Wanted: the white cover round the head of a floor scrubber robot. It keeps spray off electronics and carries no load beyond knocks. Datum: floor under the middle of the drive axle; x to the left, y rearward, z up.

It stands at z 451 on a ring 354 wide, front at y −183.5, wall 2.5. Four 2.9 tapping screws enter through that wall at z 447.5: two in front at x ±56, two at the sides at y 24. The ring's own M4 screws, in its foot at (±80, −173) and (±167.5, −20), take a driver from above. A grey rim closes the top at z 597.5.

A black front panel covers everything ahead of y 34 above z 468. It is fixed by 3.5 tapping screws at (±60, −175) and (±168, −50).

Through the sides pass a handle bracket 52 across (y 148, z 563, both), a fan outlet 38 × 32 (right, y 90, z 485) and a hand's reach to a 21 × 15 switch (left, y 84, z 487). A soft cap 56 × 30 plugs into the switch's opening, and screens 48 × 26 with 1.5 slits are stuck inside over the computer's air slots. Hinges 50 wide stand at x ±40 at the rear, from z 562 up. A 15 W computer inside needs air. Make 1,500 yearly.

The front panel takes most of the front, so this cover is a full wall 146 high behind y 34 and only a 17 mm strip ahead of it. Keeping the strip makes one closed ring that holds its shape. It is moulded in ABS, 3 mm thick, and widens slightly toward the top so that the core comes out upward.

In the front part the foot turns inward as a flange. Four lugs hang from it behind the ring's wall, where the 2.9 screws bite. Four 8 mm bosses on the flange end at z 468 and take the panel's screws.

The brackets get 53 mm holes, 0.5 clear all round. The fan blows through five slots of 40 × 4.5, which keep fingers out, and the switch is reached through a 50 × 24 opening, which the soft cap closes against spray. Three slots on each side, 40 × 3.5, let the computer's heat out. Notches in the rear rim clear the hinges.

Side openings need a slide on each side of the mould. The lugs' pilot holes are drilled in a jig.

CAD program (build123d, mm):

```python
"""Head shell."""

import functools
import math
from collections import namedtuple
from build123d import *

Plan = namedtuple("Plan", "z half front rear r_front r_rear")  # a rounded outline at one height
WALL = 3
THIN = 2.5
DRAFT = 1
SHUT_OFF = 3  # lean of an edge along which the halves of a mould shut on each other
FLANGE_W = 18
WAIST = Plan(441, 177, -183.5, 231, 103, 110)
WAIST_SCREW_X, WAIST_SCREW_Y, WAIST_SCREW_Z = 56, 24, 447.5
HEAD = (Plan(451, 181, -188, 234, 106, 113), Plan(597, 183, -190, 236, 107, 114))
TRIM_TOP = 468
BAND_END_Y = 34
VENT_Y, VENT_L, VENT_H, VENT_Z, VENT_PITCH = 84, 40, 3.5, 574, 7.5
PORT_Y, PORT_Z, PORT_L, PORT_H = 84, 487, 56, 30
LID_Z = 600
PIVOT_Y, PIVOT_Z = 148, 563
BRACKET_D = 52
PILOT = {2.2: 1.7, 2.9: 2.3, 3.5: 2.8, 4.2: 3.3}


def pairs(*points):
    """Each point and its mirror image across the centre line."""
    return [(side * x, *rest) for x, *rest in points for side in (1, -1)]


SHELL_SCREWS = pairs((80, -173), (167.5, -20))
BAND_SCREWS = pairs((60, -175), (168, -50))
WING_Y = (50, 160)
FAN_OUTLET_Y = 90
FAN_OUTLET_Z = 485
HINGE_W = 50
HINGE_X = 40
HINGE_LEAF_Y = 204
HINGE_FOOT_Z = 562
BOTH = (1, -1)
CUT = Mode.SUBTRACT


def tan(degrees):
    return math.tan(math.radians(degrees))


def polar(radius, degrees):
    return radius * math.cos(math.radians(degrees)), radius * math.sin(math.radians(degrees))


def level(z, at=(0, 0)):
    return Plane((*at, z))


def at_height(rows, z):
    a, b = next(((a, b) for a, b in zip(rows, rows[1:]) if z <= b.z), rows[-2:])
    return Plan(*(u + (v - u) * (z - a.z) / (b.z - a.z) for u, v in zip(a, b)))


def inset(plan, by, z=None):
    return Plan(plan.z if z is None else z, plan.half - by, plan.front + by, plan.rear - by, plan.r_front - by, plan.r_rear - by)


def outline(plan):
    z, half, front, rear, r_front, r_rear = plan
    corners = [(half - r_front, front + r_front, r_front, -90), (half - r_rear, rear - r_rear, r_rear, 0), (r_rear - half, rear - r_rear, r_rear, 90), (r_front - half, front + r_front, r_front, 180)]
    arcs = [Edge.make_three_point_arc(*(Vector(x, y, z) + Vector(*polar(r, start + turn)) for turn in (0, 45, 90))) for x, y, r, start in corners]
    return Wire([edge for a, b in zip(arcs, arcs[1:] + arcs[:1]) for edge in (a, Edge.make_line(a @ 1, b @ 0))])


def drawn(face, way, draft=0):
    """A face drawn out along a vector, narrowing by the draft."""
    body = Solid.extrude(face, way)
    if draft:
        sides = [f for f in body.faces() if abs(f.normal_at().dot(way.normalized())) < 0.5]
        body = body.draft(sides, Plane(face.center(), z_dir=way), draft)
    return body


def slab(plan, z0, z1, by=0, draft=0):
    """The outline, set in by so much, from z0 to z1; it narrows toward z1 by the draft."""
    return drawn(Face(outline(inset(plan, by, z0))), Vector(0, 0, z1 - z0), draft)


@functools.cache
def skin(rows, z0, z1, depth=0, blend=0):
    """The body through the rows from z0 to z1, or what lies so deep under its surface. A blend rounds the shoulder at the middle row."""
    def row(z):
        if blend and abs(z - rows[1].z) < blend:
            t = (z - rows[1].z + blend) / (2 * blend)
            return Plan(*((1 - t) ** 2 * a + 2 * t * (1 - t) * b + t * t * c for a, b, c in zip(at_height(rows, rows[1].z - blend), rows[1], at_height(rows, rows[1].z + blend))))
        return at_height(rows, z)

    def under(z):
        here, above = row(z), row(z + 0.01)
        side, front, rear = (depth * math.hypot(1, (above[k] - here[k]) / 0.01) for k in (1, 2, 3))
        return Plan(z, here.half - side, here.front + front, here.rear - rear, here.r_front - depth, here.r_rear - depth)

    steps = 10 if blend else 1
    return Solid.make_loft([outline(under(z0 + (z1 - z0) * k / steps)) for k in range(steps + 1)], not blend)


def prism(plane, points, length, both=False, radius=0):
    """A polygon drawn out along the plane's normal."""
    wire = Wire.make_polygon([plane.offset(-length if both else 0).from_local_coords(p) for p in points])
    face = Face(wire).fillet_2d(radius, wire.vertices()) if radius else Face(wire)
    return Solid.extrude(face, plane.z_dir * length * (2 if both else 1))


def plug(plane, w, h, r, z0, z1, draft=0):
    """A rounded block on the plane, w x h at z = 0, which widens outward by the draft."""
    grow = z0 * tan(draft)
    with BuildSketch(plane.offset(z0)) as section:
        if 2 * r >= min(w, h):
            SlotOverall(max(w, h) + 2 * grow, min(w, h) + 2 * grow, rotation=90 * (h > w))
        else:
            RectangleRounded(w + 2 * grow, h + 2 * grow, r + grow)
    return drawn(section.sketch.face(), plane.z_dir * (z1 - z0), -draft)


def pins(plane, points, d, length, draft=0):
    """Round pins that stand on the plane (or hang from it, if the length is negative) and narrow by the draft."""
    seats = [Plane(plane.from_local_coords(p[:2]), z_dir=plane.z_dir * math.copysign(1, length)) for p in points]
    return [Solid.make_cone(d / 2, d / 2 - abs(length) * tan(draft), abs(length), s) if draft else Solid.make_cylinder(d / 2, abs(length), s) for s in seats]


def holes(plane, points, d, depth, draft=0):
    add(pins(plane, points, d, depth, draft), mode=CUT)


def brick(x0, x1, y0, y1, z0, z1):
    return Solid.make_box(abs(x1 - x0), abs(y1 - y0), abs(z1 - z0), Plane((min(x0, x1), min(y0, y1), min(z0, z1))))


def rounded(body, end, radius=WALL / 2):
    """The body with the edges round its foot (end 0) or its top (-1) rounded."""
    return body.fillet(radius, body.edges().group_by(Axis.Z)[end])


def waist_screw_planes():
    front = [Plane((x, WAIST.front, WAIST_SCREW_Z), (1, 0, 0), (0, -1, 0)) for x, in pairs((WAIST_SCREW_X,))]
    return front + [Plane((side * WAIST.half, WAIST_SCREW_Y, WAIST_SCREW_Z), (0, side, 0), (side, 0, 0)) for side in BOTH]


def band_room(grow=0):
    """What the black band takes out of the head."""
    return prism(Plane.YZ, [(-300, TRIM_TOP - grow), (BAND_END_Y - grow, TRIM_TOP - grow), (BAND_END_Y + 2 - grow, LID_Z), (-300, LID_Z)], 300, both=True)


def head_openings(side, out=3):
    """Vents and the handle bracket's hole on both sides; the switch port on the left, the fan's outlet on the right."""
    at = lambda y, z: Plane((side * HEAD[1].half, y, z), (0, side, 0), (side, 0, 0))
    slots = [plug(at(VENT_Y, VENT_Z + k * VENT_PITCH), VENT_L, VENT_H, 0.8, -6, out, 1) for k in (-1, 0, 1)]
    if side > 0:
        slots.append(plug(at(PORT_Y, PORT_Z), PORT_L - 6, PORT_H - 6, PORT_H, -6, out, 1))
    else:
        slots += [plug(at(FAN_OUTLET_Y, FAN_OUTLET_Z + k * VENT_PITCH), VENT_L, VENT_H + 1, 0.8, -6, out, 1) for k in range(-2, 3)]
    return slots + pins(at(PIVOT_Y, PIVOT_Z).offset(-17), [(0, 0)], BRACKET_D + 1, 17 + out, -0.6)


def hinge_notches(z0):
    floors = [Face.make_rect(HINGE_W + 2, 100, level(z0, (x, HINGE_LEAF_Y - 1 + 50))) for x, in pairs((HINGE_X,))]
    return [drawn(floor, Vector(0, 0, LID_Z + 1 - z0), -SHUT_OFF) for floor in floors]


drilled = True

foot, top = HEAD
with BuildPart() as shell:
    add(skin(HEAD, foot.z, top.z))
    add(rounded(skin(HEAD, foot.z + WALL, top.z + 1, WALL), 0, THIN / 2), mode=CUT)
    add(band_room(), mode=CUT)
    add(slab(foot, foot.z - 1, foot.z + WALL + 1, 4.5).cut(brick(-300, 300, -300, WING_Y[0] - 8, 0, LID_Z)), mode=CUT)
    add(slab(foot, foot.z - 1, foot.z + WALL + 1, FLANGE_W), mode=CUT)
    add(skin(HEAD, foot.z - 1, top.z + 1, WALL) & brick(-300, 0, FAN_OUTLET_Y - 26, FAN_OUTLET_Y + 26, 0, TRIM_TOP), mode=CUT)  # passes the fan's outlet
    holes(level(foot.z), SHELL_SCREWS, 12, WALL)  # let a driver down to the ring's own screws
    add(pins(level(foot.z + WALL), BAND_SCREWS, 8, TRIM_TOP - foot.z - WALL, DRAFT))  # bosses for the band
    holes(level(TRIM_TOP), BAND_SCREWS, PILOT[3.5], -14, 0.5)
    for plane in waist_screw_planes():  # lugs inside the waist ring
        for w, deep, behind in ((12, 3, 1.6), (5.5, 6, 4.4)):
            add(plug(Plane(plane.offset(-THIN - behind).origin, plane.x_dir), w, deep, 1, -3.1, foot.z - WAIST_SCREW_Z + 1, 0.5))
        if drilled:
            holes(plane, [(0, 0)], PILOT[2.9], -THIN - 8)
    add([*head_openings(1), *head_openings(-1), *hinge_notches(HINGE_FOOT_Z - 1)], mode=CUT)

result = shell.part
```
